Each driven wheel of a small indoor robot hangs on a sprung arm. This part holds the rubber stop that ends the arm's upward travel.

- It hangs from a 4 mm aluminium deck, whose underside is the datum. An M6 x 16 screw comes down through the deck.
- The bought rubber stop, 20 mm across and 15 high, is held by an M6 x 10 screw through its 3 mm floor. Its free face must lie 91 mm below the datum.
- The arm strikes at 7.8 degrees to level, with up to 500 N.
- Dry indoor use; 4,000 a year.

The rubber's face at 91 mm less its own 15 leaves a post 76 mm long. The load is nearly all compression, and 500 N on some 226 mm² is only 2 MPa. What sets the diameter is the slant of the blow. Its side share, 500 x sin 7.8° = 68 N, acts 91 mm below the deck and makes 6.2 N m at the joint. With 4 kN in the screw, an 18 mm face starts to lift at its edge at nearly 10 N m, so I take 18 mm round bar.

6061-T6 saws and taps quickly. The bar is cut, faced and tapped M6 at both ends, 16 mm deep with the drill going 4 mm further. Both ends are alike, so it can't be fitted the wrong way up. Small chamfers of 0.5 mm clear the edges.

The model, in CadQuery:

```python
"""Stop post. Hangs under the deck and carries a bump stop. Its lower end, where the rubber sits, is at z = 0, and the deck's underside at z = 76."""

import cadquery as cq

PITCH = {3: 0.5, 4: 0.7, 5: 0.8, 6: 1.0}  # coarse threads
PLATE_Z = 34
PLATE_T = 5
PLATE_TOP = PLATE_Z + PLATE_T
DECK_Z = 218
CARRIER_H = 30
CARRIER_Z = 75.5
PIVOT_Z = CARRIER_Z + CARRIER_H / 2
STOP_POST_L = DECK_Z + PLATE_TOP - 2 * PIVOT_Z
POST_D = 18
POST_THREAD = 16
EDGE, TAP_ROOM = 0.5, 4  # chamfers; how much deeper a blind thread is drilled


def end_thread(post, end):
    """An M6 hole in one end of a post."""
    return (
        post.faces(end)
        .workplane()
        .cboreHole(6 - PITCH[6], 6, POST_THREAD, depth=POST_THREAD + TAP_ROOM)
    )


length = STOP_POST_L

post = cq.Workplane("XY").circle(POST_D / 2).extrude(length)
post = post.edges("%CIRCLE").chamfer(EDGE)
post = end_thread(post, ">Z")
post = end_thread(post, "<Z")

result = post
```
